- Carries 630 A from a customer's cable lug to a spring-loaded contact jaw in a switch; aim for 3.5 A/mm² at most.
- Datum: the axis of the M12 terminal bolt. Lugs and bars are up to 40 mm wide, tightened to 28 Nm.
- Jaw: its foot, 30 mm long, is centred 45 mm inward of the bolt and held by two M5 screws on the centre line, 12 mm apart along it.
- A steel spring stands round the jaw, its legs 48.5 mm apart inside, from 33 to 57 mm inward.
- Insulating base: two 4.8 mm tapping screws, 25 mm inward and 38 mm apart.
- An optional cable clamp has two screws up to 8 mm thick, 29 to 40 mm apart, 14 mm outward of the bolt.
- Indoor air up to 55 °C.
- 120,000 a year.

Copper ETP, 40 x 5 mm, gives 200 mm² and 3.15 A/mm². It matches the widest lug and passes between the spring's legs.

The fixing screws would cut into that section, so they sit in ears. There the bar is 52 mm wide, and less two 5.5 mm holes 41 mm remain, or 205 mm². The 13 mm terminal hole leaves 135 mm², but the lug lies on the bar there and shares the current. At the 5.3 mm jaw holes the jaw's foot shares it in the same way.

Notches 9 mm wide, open to the sides near the outer end, take the clamp's screws. They lie beyond the bolt, outside the path from lug to jaw.

The part is flat, so one pierce-and-blank tool makes it across the strip. Corners have a 2.5 mm radius. Silver plating follows, to keep both bolted joints low in resistance.

The model, in FreeCAD:

```python
"""Terminal bar. The terminal bolt's axis is at x = 0, y = 105, and inward is -y; the bar's underside is at z = 25."""

import FreeCAD as App
import Part
from FreeCAD import Vector

BAR_W, BAR_T, BAR_Z, BAR_END = 40, 5, 25, 130
TERMINAL_Y, TERMINAL_HOLE, NOTCH_X, NOTCH_Y, NOTCH_W = 105, 13, 14.5, 119, 9
BAR_SCREW_X, BAR_SCREW_Y, BAR_SCREW_HOLE, BAR_EAR = 19, 80, 5.5, 14  # ears keep the full section beside the fixing holes
JAW_Y = 60
JAW_W = 30
JAW_SCREW_PITCH = 12
JAW_HOLE = 5.3


def span(xs, ys):
    """Makes a plate of the bar's thickness between two x and two y."""
    return Part.makeBox(xs[1] - xs[0], ys[1] - ys[0], BAR_T, Vector(xs[0], ys[0], BAR_Z))


def hole(x, y, diameter):
    """Makes a cylinder through the bar's thickness."""
    return Part.makeCylinder(diameter / 2, BAR_T, Vector(x, y, BAR_Z))


blank = span((-BAR_W / 2, BAR_W / 2), (JAW_Y - JAW_W / 2, BAR_END))
ear_x = BAR_SCREW_X + BAR_EAR / 2
ears = span((-ear_x, ear_x), (BAR_SCREW_Y - BAR_EAR / 2, BAR_SCREW_Y + BAR_EAR / 2))
blank = blank.fuse(ears).removeSplitter()
corners = [e for e in blank.Edges if e.BoundBox.ZLength > BAR_T / 2]
blank = blank.makeFillet(BAR_T / 2, corners)

# for a cable clamp's screws
notch = span((NOTCH_X, BAR_W - NOTCH_X), (NOTCH_Y - NOTCH_W / 2, NOTCH_Y + NOTCH_W / 2))
notch = notch.fuse(hole(NOTCH_X, NOTCH_Y, NOTCH_W)).removeSplitter()

cutters = [notch, notch.mirror(Vector(0, 0, 0), Vector(1, 0, 0))]
cutters.append(hole(0, TERMINAL_Y, TERMINAL_HOLE))
for side in (-1, 1):
    cutters.append(hole(side * BAR_SCREW_X, BAR_SCREW_Y, BAR_SCREW_HOLE))
    cutters.append(hole(0, JAW_Y + side * JAW_SCREW_PITCH / 2, JAW_HOLE))

bar = blank.cut(cutters).removeSplitter()

result = bar
Part.show(result)
```
